- A plastic fairing on an underwater vehicle grows and shrinks with temperature. The bracket at one end must slide along its beam without lifting off; this part guides it and holds it down.
- Bracket: hard-anodised aluminium, 6.35 mm thick, with slots 9.3 mm wide and 18.3 mm long.
- Each slot has one M6 screw into the aluminium 6061 beam underneath, tightened to about 4 kN. The screws are 27 mm apart along the slots.
- Travel: 4.5 mm each way.
- Always in sea water.
- 24 a year.

The screw has to be tight while the bracket stays loose, so the clamping force must bypass the bracket. A shouldered bush does that. Its 9 mm barrel is 6.75 mm long, 0.4 mm more than the bracket's thickness, and stands on the beam. The 18 mm flange, 2.5 mm thick, overlaps the slot by more than 4 mm on each side, and leaves 9 mm to the next bush.

The barrel has 0.3 mm of play across the slot and can travel the full 4.5 mm each way. The bore is 6.2 mm for the M6 screw.

It is turned from stainless 316 bar and tumbled, so that no burr scratches the anodised bracket. The chamfered end bears on about 25 mm², so 4 kN gives 160 MPa, under the 240 at which the beam yields.

CAD program (build123d, mm):

```python
"""Stay bush."""

import math
from build123d import *

STAY_T = 6.35
STAY_BUSH = 9
STAY_FLANGE = (18, 2.5)
STAY_PLAY = 0.4


def sin(angle):
    return math.sin(math.radians(angle))


def tan(angle):
    return math.tan(math.radians(angle))


def outline(*corners):
    """A face through corners (x, y). A third number chamfers the corner or, if negative, rounds it."""
    stops = []
    for before, corner, after in zip(corners[-1:] + corners[:-1], corners, corners[1:] + corners[:1]):
        here, size = Vector(*corner[:2]), corner[2] if len(corner) > 2 else 0
        back, on = (Vector(*before[:2]) - here).normalized(), (Vector(*after[:2]) - here).normalized()
        half = back.get_angle(on) / 2
        leg = size if size >= 0 else -size / tan(half)
        crown = here + (back + on).normalized() * (size - size / sin(half)) if size < 0 else None
        stops.append((here + back * leg, crown, here + on * leg))
    edges = []
    for (start, crown, end), following in zip(stops, stops[1:] + stops[:1]):
        if start != end:
            edges.append(Edge.make_three_point_arc(start, crown, end) if crown is not None else Edge.make_line(start, end))
        if end != following[0]:
            edges.append(Edge.make_line(end, following[0]))
    face = Face(Wire(edges))
    return face if face.normal_at().Z > 0 else -face


def half_section(*corners):
    """Corners (radius, z) of a round piece."""
    return Plane.XZ * outline(*corners)


shoulder, bore = STAY_T + STAY_PLAY, 6.2 / 2
with BuildPart() as bush:
    revolve(half_section((bore, 0), (STAY_BUSH / 2, 0, 0.3), (STAY_BUSH / 2, shoulder), (STAY_FLANGE[0] / 2, shoulder), (STAY_FLANGE[0] / 2, shoulder + STAY_FLANGE[1], 0.3), (bore, shoulder + STAY_FLANGE[1])), Axis.Z)

result = bush.part
```
